Design the lid of a drip oiler's glass reservoir. It is clamped from above and the cup is filled through it. Heights are from the face that meets the gasket.

- Glass: 50.8 mm outside, under a gasket of 41.3 mm bore, 1.5 mm thick, squeezed to 1.2 mm.
- A 10 mm stem passes up the axis. The lid must not turn on its gasket while it is tightened.
- A washer 18.4 mm across presses down at 10.35 mm with 1,000 N.
- A 0.5 mm sheet slide with a 13.8 mm bore must stay free to turn under that washer. It is flat out to 18.4 mm, then follows a 23° cone. Its blade is 16 mm wide and reaches 23.5 mm from the axis.
- A vent tube ends at 3 mm, up to 9.2 mm from the axis, and must stay open.
- The can's spout is 8 mm.
- Visible, beside polished metal; 1,500 a year.

The slide sets the outside: a flat crown 18.4 mm across at 9.8 mm, then a 23° cone down to the rim. That suits a brass casting, turned on its seats and polished. A matching hollow underneath keeps the cone about 5 mm thick and leaves over 1 mm above the vent tube.

The washer must press on the cover and not on the slide. A boss 13.6 mm across stands 0.55 mm above the crown, so the 0.5 mm sheet turns round it with 0.05 mm to spare.

The bore is a plain 10.2 mm. With no thread to follow, the cover comes straight down and does not drag its gasket round.

The rim is bored to 51.6 mm, 0.4 mm clear of the glass all round, and turned to 53.4 mm outside. The fill hole is 9.5 mm, drilled square to the cone in a 12.5 mm spot face that the blade covers.

CAD program (FreeCAD, mm):

```python
"""Cover."""

import FreeCAD as App
import Part
from FreeCAD import Vector
from math import atan2, degrees, radians, tan

RIM_D, RIM_BORE, RECESS, RIM_BEVEL = 53.4, 51.6, 3.4, 0.3
CROWN_D, CROWN_H, COVER_RIM_H = 18.4, 9.8, 5.9
COVER_SLOPE = degrees(atan2(CROWN_H + RECESS - COVER_RIM_H, (RIM_D - CROWN_D) / 2 - RIM_BEVEL))
COVER_BORE = 10.2  # plain, so that the cover stands still on its gasket
HOLLOW_D, HOLLOW_H = 39, 5  # cone under the crown, as cast
FILL_R = 15.5
FILL_D = 9.5
SPOT_D = 12.5
SPOT_DEPTH = 0.6
BOSS_D, BOSS_H = 13.6, 0.55  # takes the nut's load, and leaves the fill slide free to turn round it

COVER_TOP = [(BOSS_D / 2, CROWN_H + BOSS_H), (BOSS_D / 2, CROWN_H), (CROWN_D / 2, CROWN_H),
             (RIM_D / 2 - RIM_BEVEL, COVER_RIM_H - RECESS), (RIM_D / 2, COVER_RIM_H - RECESS - RIM_BEVEL)]
HOLLOW = [(HOLLOW_D / 2, 0), (HOLLOW_D / 2 - HOLLOW_H / tan(radians(COVER_SLOPE)), HOLLOW_H)]

fill_axis = App.Rotation(Vector(0, 1, 0), COVER_SLOPE).multVec(Vector(0, 0, 1))
fill_seat = (
    Vector(FILL_R, 0, CROWN_H - (FILL_R - CROWN_D / 2) * tan(radians(COVER_SLOPE)))
    - fill_axis * SPOT_DEPTH
)

profile = [
    (COVER_BORE / 2, CROWN_H + BOSS_H), *COVER_TOP, (RIM_D / 2, RIM_BEVEL - RECESS), (RIM_D / 2 - RIM_BEVEL, -RECESS),
    (RIM_BORE / 2, -RECESS), (RIM_BORE / 2, 0), *HOLLOW, (COVER_BORE / 2, HOLLOW_H)]
points = [Vector(r, 0, z) for r, z in profile]

cover = Part.Face(Part.makePolygon(points + points[:1])).revolve(Vector(0, 0, 0), Vector(0, 0, 1), 360)
cover = cover.cut(Part.makeCylinder(SPOT_D / 2, 2 * SPOT_DEPTH, fill_seat, fill_axis))
cover = cover.cut(Part.makeCylinder(FILL_D / 2, HOLLOW_H, fill_seat, fill_axis * -1))

result = cover
Part.show(result)
```
